Between the shoulder and elbow joints of a robot arm runs a straight link. This is its middle piece, 300 a year.

Identical end fittings go into both ends. Each has a plug 79.9 mm across and 25 mm long behind a shoulder 85 mm across, and the two shoulders must end up 233 mm apart. On one side of each plug are a reamed hole for a 4 mm pin, 17 mm from the shoulder, and an M3 thread, 7 mm from it. The pin, 6 mm long, is pressed in from outside once the plug is in place. It sets the fitting's angle, and the axes of the two joints must come out parallel. The M3 screw locks the fitting and carries the earth from fitting to tube. Cables run through the middle.

The worst load is 267 N m, in bending or in twist, when a brake catches the moving arm. Every gram here has to be lifted by the shoulder. The outside is in plain view and people may touch it.

A round tube resists bending equally in every direction, and twist as well. It is extruded 6061-T6, 84 mm outside and 79.4 mm inside, skimmed to a clean face that lies just within the fittings' shoulders.

Each end is bored to 80.0 mm for 26 mm. That leaves 0.05 mm of glue all round the plug. In twist the glue carries 267,000 / (2π × 40² × 25) = 1.1 N/mm². The wall is thinnest there, 2.0 mm, and bending gives 267,000 / 10,300 = 26 N/mm², before the local rise at the holes.

Glue alone would let the fittings set at any angle, so a reamed 4.02 mm hole at each end takes the pin. Both are reamed in one jig. The play of 0.02 mm at 42 mm radius is 0.03° of twist. Beside each, a countersunk hole takes an M3 screw that lies below the surface.

CAD program (build123d, mm):

```python
"""Upper arm tube."""

import math
from collections import defaultdict, namedtuple
from build123d import *

UPPER_ARM = 425


class Large:
    """Base, shoulder and elbow module. Origin where barrel and side port meet; output toward -z, port toward +x."""
    name = "Large"
    r, wall, waist, blend = 58, 4, 53, 4  # barrel, its wall, the port's root, the blend between them
    port, split = 74, 64  # to the port's face and to the output's face
    rim, top, crown = 43, 67, 7  # slanted rim on the axis, top of the cap, its edge radius
    cap_ribs = ()  # angles of the fine ribs on the cap's skirt
    spigot, spigot_bore, depth, band = 104, 88, 12, 1.2  # coupling and its flat ring
    screw, screws, screw_length = 4, 10, 12
    gear, gear_face, web, web_top = 110, -57, -23, -14  # size 25 hat gear on the housing's web
    spline, pitch_circle, spline_length, ring_face, hat = 85, 64, 13, -46, 3.5
    gear_circle, gear_screws, gear_phase, gear_screw_length = 102, 12, 0, 30
    output_circle, output_screws, output_screw_length, glide = 77, 16, 16, 4
    cam_press = 0.04  # the shaft is s6 in the wave generator's bore of 24 H7
    stator, stack, winding, air_gap, rotor_bore = 70, 18, 5, 51, 40
    journal, bearing, bearing_width, inner_ring = 25, 37, 7, 28.8  # 6805
    shaft_bore, tube, tube_wall = 20.5, 19.05, 2.1
    tube_journal, tube_bearing = 17, 23  # F6703
    sleeve, sleeve_top, shield_top, shield_flat = 80, 18, 25, 41
    post_circle, posts, post_width, ribs = 98, (45, 135, 225, 315), 10, (105, 165, 195, 255)
    star, brake_angle, encoder, flat_angle = 49, 90, 36, 180  # the shaft's flat looks over the low side of the rim
    clutch, clutch_force = 40, 625  # greased, friction 0.10 (0.09 to 0.13): the joint slips at 205 N m (185 to 267); its load is 119 at most, and the gear bears a blow of 284
    spring, spring_free, spring_fitted = 0.8, 2, 1.1  # disc spring: thickness and heights; it works on the level part of its curve, within 5% over 0.2 either way
    spacer, washer, star_sheet, shim = 2.3, 1.21, 1.21, (35, 0.5)  # the clutch's stack; the shim is to DIN 988
    solenoid, stem_play, bolt = (14, 10, 8.4), 0.4, (6, 13)  # the bolt runs in a guide of its own, and its stem floats in the solenoid
    circlip, circlip_groove, circlip_width, circlip_lug = 1.2, 23.9, 3, 4.4  # DIN 471
    rated, peak = 67, 150  # N m; rated is the gear's at 2000 rpm, and it bears 108 on average over a cycle
    board_gap, board_flat, plate_gap, plate_square, plate_notch = 14, 46, 10, 79, (21, 44)
    plug_x, plug_y, plug_steps, outlet_at = 36, 10, (-3.5, 6), (26, 0)
    phase_angle, phase_r, phase_plug_r = 270, 30, 44
    phase_hole, window, window_at = 14, (7, 14), (30, 3.5)  # the motor's plug, 13.1 across, passes the end shield's bush and the board's window
    wire = 2  # 1.3 mm2, ETFE


class Small:
    """Wrist module, laid out like the large one."""
    name = "Small"
    r, wall, waist, blend = 38.5, 3.5, 35, 2.5
    port, split = 50, 49.7
    rim, top, crown = 29, 52, 7
    cap_ribs = (61.5, 73.5, 174, 186, 286.5, 298.5)
    spigot, spigot_bore, depth, band = 68, 56, 9, 1
    screw, screws, screw_length = 3, 8, 8
    gear, gear_face, web, web_top = 70, -44.5, -21, -14.5  # size 14 hat gear
    spline, pitch_circle, spline_length, ring_face, hat = 50, 36, 8, -40.5, 2.5
    gear_circle, gear_screws, gear_phase, gear_screw_length = 64, 8, 22.5, 25
    output_circle, output_screws, output_screw_length, glide = 44, 8, 10, 3
    cam_press = 0.03  # r6 in 16 H7
    stator, stack, winding, air_gap, rotor_bore = 50, 14, 4, 35, 26
    journal, bearing, bearing_width, inner_ring = 17, 26, 5, 19.9  # 6803
    shaft_bore, tube, tube_wall = 13.5, 12.7, 1.2
    tube_journal, tube_bearing = 12, 18  # F6701
    sleeve, sleeve_top, shield_top, shield_flat = 58, 11, 16, 27
    post_circle, posts, post_width, ribs = 61, (67.5, 180, 292.5), 8, (135, 225)
    star, brake_angle, encoder, flat_angle = 35, 124, 26, 205
    clutch, clutch_force = 28, 85
    spring, spring_free, spring_fitted = 0.4, 1.05, 0.65
    spacer, washer, star_sheet, shim = 2, 0.76, 0.91, (24, 0.3)
    solenoid, stem_play, bolt = (14, 10, 6.6), 0.06, None  # the stem itself stops this light star
    circlip, circlip_groove, circlip_width, circlip_lug = 1, 16.2, 2.3, 3.8
    rated, peak = 7.8, 28  # 11 on average over a cycle
    board_gap, board_flat, plate_gap, plate_square, plate_notch = 12, 28, 8, 80, (16, 30)
    plug_x, plug_y, plug_steps, outlet_at = 22, 6.6, (-2.8, 3.8), None
    phase_angle, phase_r, phase_plug_r = 236, 20.5, 29.5
    phase_hole, window, window_at = 10.5, (5.5, 10), (20, -2.5)  # the motor's plug is 9.4 across
    wire = 1.4  # 0.6 mm2, ETFE


COLLAR = 2
RUNNING_GAP = 0.5
LEAD = 0.5
SHAFT_FLAT = 0.4
SHAFT_GAP = 2
BOARD = 1.6
PLATE = 3.04
CAP_GAP = 6
SOLENOID_SEAT = 1
READER = (6, 12, 4)
READER_GAP = 0.6
UPPER_TUBE = (84, 79.4)
UPPER_FLARE = 22
TUBE_LAP = 25
TUBE_PIN, TUBE_PIN_Z, TUBE_SCREW_Z, TUBE_SCREW_SUNK = (4, 6), 17, 7, 0.15
UPPER_LENGTH = UPPER_ARM - 2 * (Large.port + UPPER_FLARE)
for J in (Large, Small):
    J.mouth = -J.split + COLLAR + RUNNING_GAP
    J.stack_z = J.web_top + 1 + J.winding
    J.rear_bearing = J.stack_z + J.stack + J.winding + 1
    J.spacer_z = J.rear_bearing + J.bearing_width
    J.spring_z = (J.spacer_z + J.spacer, J.spacer_z + J.spacer + J.spring_fitted)
    J.star_z = J.spring_z[1] + J.washer
    J.shim_z = J.star_z + J.star_sheet + J.washer
    J.circlip_z = J.shim_z + J.shim[1]
    J.encoder_z = J.circlip_z + J.circlip
    J.groove_z, J.tail = (J.circlip_z - 0.1, J.encoder_z), J.journal - 0.1
    J.board_z = J.shield_top + J.board_gap
    J.ring_z = J.board_z + BOARD + 0.7
    J.power_plug, J.motor_plug = f"{J.name} harness plug", f"{J.name} motor plug"
    J.plate_z = J.board_z + BOARD + J.plate_gap
    J.cap_seat = J.plate_z + PLATE + CAP_GAP
    J.tube_z, J.tube_top = 1.2 - J.split, J.plate_z + PLATE + 1
    J.flat_x = (J.journal - 1) / 2 - SHAFT_FLAT
    J.cam_z = (J.gear_face + SHAFT_GAP, J.gear_face + J.spline_length + 4)
    J.solenoid_r, J.pin_height = J.star / 2 + 1.5 + (J.bolt[1] if J.bolt else 0), J.solenoid[2] / 2 - SOLENOID_SEAT
    J.reader_r = J.encoder / 2 + READER_GAP + READER[0] / 2
TAP_DRILL = {2: 1.6, 3: 2.5, 4: 3.3, 5: 4.2, 6: 5, 8: 6.8, 10: 8.5, 12: 10.2}
CLEAR = {2: 2.4, 3: 3.4, 4: 4.5, 5: 5.5, 6: 6.6, 8: 9, 10: 11}
SINK = 2.24  # ISO 10642 head over thread diameter
UNDER = (Align.CENTER, Align.CENTER, Align.MAX)
CUT = Mode.SUBTRACT
Bore = namedtuple("Bore", "at along d depth thread sink reamed flat blind", defaults=(0, 0, False, False, False))  # thread: its length; sink: countersink diameter


def mouth(bore, out=0):
    """The place at a hole's mouth, z pointing out of it."""
    return Plane(Vector(bore.at) - Vector(bore.along) * out, z_dir=-Vector(bore.along)).location


def drill(bores):
    """Cuts plain, tapped and countersunk holes into the part being built."""
    alike = defaultdict(list)
    for b in bores:
        alike[b.d, b.depth, b.thread, b.sink, b.blind].append(mouth(b))
    for (d, depth, thread, sink, blind), places in alike.items():
        with Locations(*places):
            Cylinder(d / 2, thread or depth, align=UNDER, mode=CUT)
            if 0 < thread < depth:
                Cylinder(TAP_DRILL[d] / 2, depth, align=UNDER, mode=CUT)
            if sink:
                Cone(d / 2 - 0.2, sink / 2, (sink - d) / 2 + 0.2, align=UNDER, mode=CUT)
            if blind:
                with Locations((0, 0, -depth)):
                    Cone(0.1, d / 2, 0.3 * d - 0.06, align=UNDER, mode=CUT)  # the drill's point


def chamfered(profile):
    """The corners (radius, z) of a half section; a third number chamfers that corner."""
    points = []
    for before, here, after in zip([profile[-1], *profile], profile, [*profile[1:], profile[0]]):
        for other in (before, after) if len(here) > 2 else ():
            share = here[2] / math.dist(here[:2], other[:2])
            points.append((here[0] + (other[0] - here[0]) * share, here[1] + (other[1] - here[1]) * share))
        if len(here) == 2:
            points.append(here)
    return points


def turn(profile, mode=Mode.ADD, plane=Plane.XZ):
    """Revolves a half section in the part being built."""
    with BuildSketch(plane) as half:
        Polygon(*chamfered(profile), align=None)
    revolve(half.sketch, Axis(plane.origin, plane.y_dir), mode=mode)


def tube_seat(tube):
    return tube[1] + 0.6


def tube_holes(tube, length):
    """For the two cross pins, then for the two screws; all four lie under the round face."""
    r, wall = tube[0] / 2, (tube[0] - tube_seat(tube)) / 2 + 0.2
    return [*[Bore((r, 0, z), (-1, 0, 0), TUBE_PIN[0] + 0.02, wall, reamed=True) for z in (TUBE_PIN_Z, length - TUBE_PIN_Z)],
            *[Bore((r, 0, z), (-1, 0, 0), CLEAR[3], wall, sink=SINK * 3 + 2 * TUBE_SCREW_SUNK) for z in (TUBE_SCREW_Z, length - TUBE_SCREW_Z)]]


def arm_tube_profile(tube, length):
    r, bore, seat, lap = tube[0] / 2, tube[1] / 2, tube_seat(tube) / 2, TUBE_LAP + 1
    return [(seat, 0, LEAD), (r, 0), (r, length), (seat, length, LEAD), (seat, length - lap), (bore, length - lap - 1), (bore, lap + 1), (seat, lap)]


def upper_arm_tube_profile():
    return arm_tube_profile(UPPER_TUBE, UPPER_LENGTH)


profile = upper_arm_tube_profile()
bores = tube_holes(UPPER_TUBE, UPPER_LENGTH)

with BuildPart() as piece:
    turn(profile)
    drill(bores)

result = piece.part
```
